Undriven wheels of a rail dolly have a soft tread, moulded onto a rigid core. Design the core. Positions are from the wheel's middle plane.

- It turns on a fixed axle with two 6001 bearings (12 × 28 × 8), at 16 to 24 on each side. The axle's collar between them is 15 mm across.
- Side plates stand at ±33; their 17 mm bosses reach in to ±24 and touch only the inner rings.
- The finished tread is 110 mm across and 62 wide. Its groove for a 40 mm rail has its bottom at 37 mm radius and 60° flanks. It needs about 5 mm of tread under the rail and must not creep sideways.
- The groove is turned afterwards on a mandrel through the core.
- Load: about 90 N of weight, 200 N sideways in a knock. Speed up to 1,030 rpm.
- 120 a year.

The tread's groove sets the outside. I follow it with a waist: 64 mm across in the middle, rising to 96 mm at the rims. That leaves 5 mm of tread under the rail, and the slopes lock the tread against sideways force, so the bond isn't alone.

I turn the core from 6061 bar, with a bearing seat in each face. The seats are 27.98 mm for a press fit and 7 mm deep, so the bearings stand 1 mm proud and the core stays clear of the bosses. A 24 mm bore joins the seats, leaves a 2 mm ledge behind each outer ring and lets the mandrel through.

Recesses of 70 mm take metal from both faces down to a 46 mm wide hub. The thinnest place between recess and slope is still 6.7 mm. Eight 13 mm holes lighten the hub, with 2 mm left to the bearing seats and 3 mm to the waist.

The part in CadQuery (millimetres):

```python
"""Idler core."""

import cadquery as cq

LEAD = 0.5
PRESS = 0.02
WHEEL_HALF = 31
CORE_R, CORE_WAIST, CORE_RECESS_D, CORE_HOLE = 48, 32, 70, 13
BOSS_Y = 24

floor, recess = BOSS_Y - 1, CORE_RECESS_D / 2
bore = 24 / 2
seat, seat_depth = (28 - PRESS) / 2, 7


def core_rim():
    """The face between core and tread, as (radius, z)."""
    return [(CORE_R, -WHEEL_HALF), (CORE_R, -26), (CORE_WAIST, -11), (CORE_WAIST, 11), (CORE_R, 26), (CORE_R, WHEEL_HALF)]


def core_section():
    """The half section, with a fitted bore and its lead-in at each end."""
    return [
        (bore, -floor + seat_depth),
        (seat, -floor + seat_depth),
        (seat, -floor + LEAD),
        (seat + LEAD, -floor),
        (recess, -floor),
        (recess, -WHEEL_HALF),
        *core_rim(),
        (recess, WHEEL_HALF),
        (recess, floor),
        (seat + LEAD, floor),
        (seat, floor - LEAD),
        (seat, floor - seat_depth),
        (bore, floor - seat_depth),
    ]


core = (
    cq.Workplane("XZ")
    .polyline(core_section())
    .close()
    .revolve(360, (0, 0, 0), (0, 1, 0))
    .edges("%CIRCLE")
    .filter(lambda e: abs(e.radius() - CORE_WAIST) < 0.01)
    .fillet(5)
)

result = (
    core.copyWorkplane(cq.Workplane("XY", origin=(0, 0, floor)))
    .polarArray(45 / 2, 22.5, 360, 8)
    .hole(CORE_HOLE, 2 * floor)
)
```
